A pinion drives the tool flange of a welding robot, and its backlash would show at the torch. A thin second gear beside it, turned by springs, is to press on the opposite tooth flanks.

- Pinion: 31 teeth, module 1.5, 20°. Its hub is 23.97 mm across and stands 4.5 mm out of the teeth, and a 28 mm washer closes its end.
- Mating wheel: 59 teeth, covering the new gear's whole width.
- Springs: four, 4 mm outside diameter, 12.3 mm free length, 9.8 N/mm. Each lies tangentially at 16 mm radius, half sunk in a pinion pocket 10 mm long, 6 mm wide and 2.1 mm deep. The pockets stand 90° apart, the first 45° from the middle of a tooth.
- Backlash up to 0.1 mm, plus runout.
- The flange must stay free of play up to 2.4 N m.
- Greased; 300 a year.

To share the wheel, the leaf has the pinion's own teeth: 31 at module 1.5, 49.5 mm over the tips. It is 4.4 mm thick, which leaves 0.1 mm under the washer, and its 24 mm bore turns freely on the hub.

Four pockets the size of the pinion's hold the other halves of the springs. They are shifted by 0.45 mm along the circle, so each spring is squeezed between one end of its pinion pocket and the opposite end of the leaf's. At 10 − 0.45 = 9.55 mm long it pushes with 27 N. Together they give 4 × 27 × 0.016 = 1.7 N m, or 3.2 N m at the flange, against the 2.4 required. Taking up 0.1 mm at the teeth uses only 0.07 mm of the shift at the springs, so they keep pressing.

Heat-treated 42CrMo4 bar is turned, pocketed and hobbed. The thin ring, with 1 mm between pocket and bore, needs no hardening afterwards that could warp it.

CAD program (build123d, mm):

```python
"""J6 pinion leaf. z = 0 is its pocketed face, which lies against the pinion's teeth; the washer is at the far end."""

import math
from typing import NamedTuple
from build123d import *

HOME = Location()
FLIP = Rot(180, 0, 0)
FRONT = Plane.XZ.location  # z along -y
LEAD_IN = 0.5
SEAL_SLOPE, GLAND_LEAD, GLAND_EDGE = math.tan(math.radians(20)), 1.5, 0.3  # lead-ins for a radial O-ring, ISO 3601-2: slope, length in the gland, radius of its edges
PLAY = 0.03
KEY = {8: (3, 1.8, 1.4), 14: (5, 3, 2.3), 19: (6, 3.5, 2.8), 22: (6, 3.5, 2.8)}  # DIN 6885: width, depth in shaft, in hub


def polar(radius, angle, centre=(0, 0)):
    return centre[0] + radius * math.cos(math.radians(angle)), centre[1] + radius * math.sin(math.radians(angle))


def corners(width, height, centre=(0, 0)):
    return [(centre[0] + i * width / 2, centre[1] + j * height / 2) for i, j in ((1, 1), (-1, 1), (-1, -1), (1, -1))]


class GearPair(NamedTuple):
    module: float
    pinion: int
    wheel: int
    angle: float  # from the wheel to the pinion
    backlash: float  # by which each gear's teeth are thinned

    @property
    def centre(self):
        return polar(self.module * (self.pinion + self.wheel) / 2, self.angle)

    def tip(self, teeth):
        return self.module * (teeth + 2) / 2


TWIST_GEARS = GearPair(1.5, 31, 59, 187, 0.05)
LEAF_BORE = 24
LEAF_T = 4.4
LEAF_SHIFT = 0.45
LEAF_SPRINGS = 4
LEAF_SPRING_R = 16
LEAF_POCKET = (6, 10, 2.1)


def lobes(circles, inset=0):
    """The outline that a taut band makes round circles (x, y, r), counter-clockwise; r < 0 lies outside it."""
    circles = [(Vector(x, y), r - inset) for x, y, r in circles]
    runs = []
    for (p, a), (q, b) in zip(circles, circles[1:] + circles[:1]):
        out = (q - p).normalized().rotate(Axis.Z, -math.degrees(math.acos((a - b) / (q - p).length)))
        runs.append((p + out * a, q + out * b, out))
    edges = []
    for (centre, r), before, after in zip(circles, runs[-1:] + runs[:-1], runs):
        if (before[1] - after[0]).length > 1e-6:
            edges.append(Edge.make_tangent_arc(before[1], before[2].rotate(Axis.Z, 90), after[0]))
        edges.append(Edge.make_line(after[0], after[1]))
    return Face(Wire(edges))


def outline(points, inset=0):
    """A polygon whose corners (x, y, r) are rounded."""
    if sum(p[0] * q[1] - q[0] * p[1] for p, q in zip(points, points[1:] + points[:1])) < 0:
        points = points[::-1]
    circles = []
    for before, corner, after in zip(points[-1:] + points[:-1], points, points[1:] + points[:1]):
        at, r = Vector(*corner[:2]), corner[2] if len(corner) > 2 else 0
        a, b = (at - Vector(*before[:2])).normalized(), (Vector(*after[:2]) - at).normalized()
        turn = math.copysign(1, a.cross(b).Z)
        r = turn * max(r - turn * inset, 3) if r and inset else turn * r
        centre = at + (a + b).rotate(Axis.Z, 90) * ((r + inset) / (1 + a.dot(b)))
        circles.append((centre.X, centre.Y, r))
    return lobes(circles)


def oblong(width, height, radius=0, at=(0, 0)):
    return outline([(x, y, radius) for x, y in corners(width, height, at)])


def slab(face, start, end, on=HOME, lean=0, edge=0):
    """The face, laid on a frame and drawn from one height to another, with draft and a rounded far edge."""
    foot = Plane(on * Pos(0, 0, start) * (HOME if end > start else FLIP))
    with BuildPart() as block:
        extrude(on * Pos(0, 0, start) * face, amount=abs(end - start), dir=foot.z_dir)
        if lean:
            draft([f for f in block.faces() if abs(f.normal_at().dot(foot.z_dir)) < 0.5], foot, lean)
        if edge:
            fillet(block.faces().filter_by(foot).sort_by(Axis((0, 0, 0), foot.z_dir))[-1].edges(), edge)
    return block.part


def section(points):
    """Half a turned piece, from (r, z) points."""
    return Face(Wire.make_polygon([(r, 0, z) for r, z in points]))


def gland_section(bore):
    """Half a gland, as (r, z): its mouth is a cone with rounded edges."""
    r = bore.d / 2
    mouth = r + GLAND_LEAD * SEAL_SLOPE
    return outline([(0, 1), (mouth + 1, 1), (mouth + 1, 0), (mouth, 0, GLAND_EDGE), (r, -GLAND_LEAD, GLAND_EDGE), (r, -bore.depth), (0, -bore.depth)])


def hole_shape(bore):
    r, deep, place = bore.d / 2, -bore.depth, Plane(bore.at, z_dir=bore.way).location
    if bore.kind == "gland":
        return place * Solid.revolve(FRONT * gland_section(bore), 360, Axis.Z)
    if bore.kind == "tap":  # the tap drill goes three pitches on
        wall = [(r, 0), (r, deep), (r - bore.pitch / 2, deep), (r - bore.pitch / 2, deep - 3 * bore.pitch)]
    elif bore.kind == "seat":
        wall = [(r + LEAD_IN, 0), (r, -LEAD_IN), (r, deep)]
    else:
        wall = [(r, 0), (r, deep)]
    point = 0.3 * bore.d * (bore.kind in ("ream", "blind"))
    return place * Solid.revolve(section([(0, 0), *wall, (0, wall[-1][1] - point)]), 360, Axis.Z)


def drill(holes):
    for kind in ("seat", "spot", "gland", "drill", "blind", "tap", "ream"):
        if shapes := [hole_shape(bore) for bore in holes if bore.kind == kind]:
            add(shapes, mode=Mode.SUBTRACT)


def teeth(module, count, backlash):
    """Involute teeth, 20 degrees, the first on +x."""
    pitch = module * count / 2
    base, root, tip = pitch * math.cos(math.radians(20)), pitch - 1.25 * module, pitch + module
    involute = lambda r: math.tan(a := math.acos(min(base / r, 1))) - a
    half = lambda r: math.degrees((math.pi * module / 2 - backlash) / (2 * pitch) + involute(pitch) - involute(r))
    radii, edges = (root, pitch - 0.15 * module, tip), []
    for k in range(count):
        a = 360 * k / count
        up, down = [polar(r, a - half(r)) for r in radii], [polar(r, a + half(r)) for r in radii[::-1]]
        edges += [Edge.make_three_point_arc(*up), Edge.make_line(up[-1], down[0]), Edge.make_three_point_arc(*down), Edge.make_line(down[-1], polar(root, a + 360 / count - half(root)))]
    return Face(Wire(edges))


def cut_teeth(module, count, low, high, backlash):
    gaps = Face(Wire.make_circle(module * count / 2 + 3 * module), [teeth(module, count, backlash).outer_wire()])
    extrude(Pos(0, 0, low) * gaps, amount=high - low, dir=(0, 0, 1), mode=Mode.SUBTRACT)


def keyway(shaft, play=PLAY):
    width, _, depth = KEY[shaft]
    return oblong(shaft / 2 + depth, width + play, at=((shaft / 2 + depth) / 2, 0))


def turned(profile, holes=(), gear=None, shaft=0, play=PLAY):
    """Revolved from (r, z) points; then teeth (module, count, from, to, backlash), a keyway and holes."""
    with BuildPart() as piece:
        revolve(section(profile), Axis.Z)
        if gear:
            cut_teeth(*gear)
        if shaft:
            extrude(keyway(shaft, play), amount=max(z for _, z in profile), dir=(0, 0, 1), mode=Mode.SUBTRACT)
        drill(holes)
    return piece.part


def eased(points, size=LEAD_IN):
    """Chamfers the corners marked with a third value."""
    out = []
    for before, corner, after in zip(points[-1:] + points[:-1], points, points[1:] + points[:1]):
        at = Vector(*corner[:2])
        out += [tuple(at + (Vector(*p[:2]) - at).normalized() * (size * corner[2]))[:2] for p in (before, after)] if len(corner) > 2 else [corner]
    return out


def pinion(gears, shaft, length, hub, face, play=PLAY):
    """Profile, teeth and shaft of a gear that reaches from z = 0 to its length. face: where its teeth begin and end."""
    tip, bore, (low, high) = gears.tip(gears.pinion), (shaft + play) / 2, face
    near, far = [(hub / 2, 0, 1), (hub / 2, low)] * (low > 0), [(hub / 2, high), (hub / 2, length, 1)] * (high < length)
    return dict(profile=eased([(bore, 0, 1), *near, (tip, low, 1), (tip, high, 1), *far, (bore, length, 1)]), gear=(gears.module, gears.pinion, low, high, gears.backlash), shaft=shaft, play=play)


PINION_LEAF = pinion(TWIST_GEARS, LEAF_BORE, LEAF_T, 0, (0, LEAF_T), 0) | {"shaft": 0}
SPRING_PLACES = [Rot(0, 0, 360 * (k + 0.5) / LEAF_SPRINGS) * Pos(LEAF_SPRING_R) for k in range(LEAF_SPRINGS)]


def spring_pockets(shift):
    return [at * oblong(*LEAF_POCKET[:2], 1.1, (0, shift)) for at in SPRING_PLACES]


with BuildPart() as leaf:
    add(turned(**PINION_LEAF))
    add([slab(pocket, 0, LEAF_POCKET[2]) for pocket in spring_pockets(-LEAF_SHIFT)], mode=Mode.SUBTRACT)

result = leaf.part
```
